A Tr20 × 4 tilt screw runs in two flange bearings of 25 mm bore. Its nut has to be threaded on from the rear, so the screw can't have a full-size journal there. This part makes up that journal once the nut is on.

Measure from the end of the thread. Beyond it the screw has a plain tail, 15 mm across and 40 mm long, with a 5 mm cross hole 7 mm along. The bearing's inner ring starts at 16 mm and ends at 50 mm.

The front bearing takes the working thrust and places the screw lengthwise. The rear must not work against it, whatever the tolerances. It carries the screw's radial load and helps with a reverse pull of up to 1.3 kN. Grease and some dust. 150 a year.

Two bearings that both locate the screw would fight each other, so this sleeve must never touch the rear ring endwise. Its head is 14 mm long and the ring starts at 16 mm, which leaves 2 mm.

The journal is 24.99 mm across, a sliding fit in the ring, and ends at 50 mm so that the ring is filled along its length. With a 15 mm bore the wall is 5 mm, enough for the bearing's grub screws to bite on.

The head is thicker, 30 mm across, because the cross hole goes through it. A 5 × 28 mm spring pin sits below its surface and ties sleeve and screw together. A heavy-duty pin of that size shears at 17.5 kN, far above the reverse pull.

It is turned from C45 bar and cross-drilled. A 0.5 mm radius eases the corner between head and journal.

CAD program (CadQuery, mm):

```python
"""Screw sleeve."""

import cadquery as cq

ROOT_R = 0.5
JOURNAL_D = 25
JOURNAL_FIT = JOURNAL_D - 0.01  # h7
SHOULDER_BAR = 30
TAIL_D = 15
SLEEVE_HEAD = 14
SLEEVE_L = 50
CROSS_PIN = 5


bar, journal, bore = SHOULDER_BAR / 2, JOURNAL_FIT / 2, TAIL_D / 2
sleeve = (
    cq.Workplane("XZ")
    .moveTo(bore + 0.5, 0)
    .lineTo(bar - 0.5, 0)
    .lineTo(bar, 0.5)
    .lineTo(bar, SLEEVE_HEAD)
    .lineTo(journal + ROOT_R, SLEEVE_HEAD)
    .tangentArcPoint((-ROOT_R, ROOT_R), relative=True)
    .lineTo(journal, SLEEVE_L - 1)
    .lineTo(journal - 1, SLEEVE_L)
    .lineTo(bore, SLEEVE_L)
    .lineTo(bore, 0.5)
    .close()
    .revolve(360, (0, 0, 0), (0, 1, 0))
)
cross_hole = (
    cq.Workplane("YZ", origin=(0, 0, SLEEVE_HEAD / 2))
    .circle(CROSS_PIN / 2)
    .extrude(SHOULDER_BAR, both=True)
)

result = sleeve.cut(cross_hole)
```
